A small robot arm turns about a vertical axis. This part joins the arm's foot to the bearing that carries it and to the servo that turns it. All sizes are from that axis.

- Below: a bearing ring, bore 70 mm, with eight M3 threads on a 79 mm circle.
- Below, at the same level: the servo's horn, 22 mm across, with four M2 threads on a 16 mm circle and a centring boss 9 mm across and 1 mm high.
- Above: the arm's bracket, 55 x 21 mm. Its four screws run through into the horn, at 45 degrees to the arm's direction.
- Around it: a fixed plate with a 93 mm opening, which it must not touch.
- Loads: 4 N of weight, 0.6 N m of tilt, and up to 1.08 N m of torque from the servo.
- Indoors, with drips. 300 a year.

Bearing ring and horn meet the part at one level, so a flat disc does the job, laser-cut from 3 mm ABS.

At 91 mm across it runs with 1 mm of gap in the fixed plate's opening. Eight 3.2 mm holes take the ring's screws, with 4.4 mm of material outside them. The 9.2 mm centre hole fits over the horn's boss and brings the horn into line, and four 2.2 mm holes pass the screws shared by bracket and horn.

The servo's stall torque puts 1.08 / (4 x 0.008) = 34 N on each M2 screw. On 2 x 3 mm of plastic that is under 6 MPa. If all the tilt crossed the section through the centre hole and two M2 holes, inside the ring's bore, it would give 600 / (56.4 x 3² / 6) = 7.1 MPa. ABS yields near 40 MPa.

The model, in CadQuery:

```python
"""Turntable disc."""

import cadquery as cq

SHEET = 3  # black ABS
M2_HOLE, M3_HOLE = 2.2, 3.2
HORN_PCD = 16
PILOT_D = 9
CENTRE_HOLE = PILOT_D + 0.2
INNER_PCD = 79
RING_HOLES = 8
DISC_D = 91

disc = (
    cq.Workplane("XY")
    .circle(DISC_D / 2)
    .circle(CENTRE_HOLE / 2)
    .extrude(SHEET)
)
disc = (
    disc.faces(">Z")
    .workplane(origin=(0, 0, SHEET))
    .polarArray(INNER_PCD / 2, 0, 360, RING_HOLES)
    .hole(M3_HOLE)
)
disc = (
    disc.faces(">Z")
    .workplane(origin=(0, 0, SHEET))
    .polarArray(HORN_PCD / 2, 45, 360, 4)
    .hole(M2_HOLE)
)

result = disc
```
